At switch-on, every axis of a dispensing robot runs to one end until a vane breaks the light in a slotted sensor. Design that vane; 1,500 a year are needed. x runs out from the carriage's end face, y across from the rail's centreline and z up from the rail's seat.

- The carriage offers two M3 threads at y = ±3.5, z = 18, in a plate that ends at z = 23.
- The rail's top, at z = 8, runs on underneath.
- At the home position the sensor's middle is at x = 18 and its body starts at x = 14.5.
- Its slot is open from z = 7.5 to 12.5 and toward −y; its back begins at y = 1.5.
- In a crash the carriage may overrun by 7 mm, and nothing may touch the sensor.

The vane has to lie flat in a 5 mm slot and hang from a vertical face, so it is an angle with one bend. I cut it from 1 mm stainless 304, which needs no coating that could chip.

The lower leg lies at z = 9.5 to 10.5, 2 mm from either side of the slot and 1.5 mm above the rail. It is 20 mm long, so it has passed the sensor's middle by 2 mm at home. The upright leg reaches z = 22, just under the top of the carriage's plate.

The flag is 14 mm wide at its screws. That width would strike the sensor's back, so from x = 6 outward only the half toward −y remains, 1.5 mm clear of it. In a 7 mm overrun the wide part reaches x = 13 and still stops 1.5 mm short of the sensor.

CAD program (FreeCAD, mm):

```python
"""Home flag. Here z = 0 is the underside of its lower leg, 9.5 above the rail's seat."""

import math

import FreeCAD as App
import Part
from FreeCAD import Vector

RIGHT = Vector(1, 0, 0)
BOTH = (-1, 1)
CLEAR = {3: 3.4, 4: 4.5, 5: 5.5, 6: 6.6}
SCREW_SEAT = 18
FLAG_T, FLAG_W, FLAG_L, FLAG_LOW, FLAG_HIGH, FLAG_SCREWS = 1, 14, 20, 9.5, 22, 3.5


def block(x0, x1, y0, y1, z0, z1):
    return Part.makeBox(x1 - x0, y1 - y0, z1 - z0, Vector(x0, y0, z0))


def drilled(points, way, d, deep):
    """Holes that open toward way."""
    return [Part.makeCylinder(d / 2, deep, point, way * -1) for point in points]


def angle_section(t, leg, rise):
    """A sheet bent at a radius of its thickness, from its outer corner: one leg along x, one along y."""
    outer = 2 * t - 2 * t * math.sqrt(0.5)
    inner = 2 * t - t * math.sqrt(0.5)
    edges = [
        Part.LineSegment(Vector(2 * t, 0, 0), Vector(leg, 0, 0)).toShape(),
        Part.LineSegment(Vector(leg, 0, 0), Vector(leg, t, 0)).toShape(),
        Part.LineSegment(Vector(leg, t, 0), Vector(2 * t, t, 0)).toShape(),
        Part.Arc(Vector(2 * t, t, 0), Vector(inner, inner, 0), Vector(t, 2 * t, 0)).toShape(),
        Part.LineSegment(Vector(t, 2 * t, 0), Vector(t, rise, 0)).toShape(),
        Part.LineSegment(Vector(t, rise, 0), Vector(0, rise, 0)).toShape(),
        Part.LineSegment(Vector(0, rise, 0), Vector(0, 2 * t, 0)).toShape(),
        Part.Arc(Vector(0, 2 * t, 0), Vector(outer, outer, 0), Vector(2 * t, 0, 0)).toShape(),
    ]
    return Part.Face(Part.Wire(edges))


section = angle_section(FLAG_T, FLAG_L, FLAG_HIGH - FLAG_LOW)
section.Placement = App.Placement(Vector(0, -FLAG_W / 2, 0), App.Rotation(RIGHT, 90))
flag = section.extrude(Vector(0, FLAG_W, 0))
flag = flag.cut(block(6, FLAG_L, 0, FLAG_W / 2, 0, FLAG_T))  # the vane passes beside the switch's back
screws = [Vector(FLAG_T, s * FLAG_SCREWS, SCREW_SEAT - FLAG_LOW) for s in BOTH]
flag = flag.cut(drilled(screws, RIGHT, CLEAR[3], FLAG_T))

result = flag.removeSplitter()
Part.show(result)
```
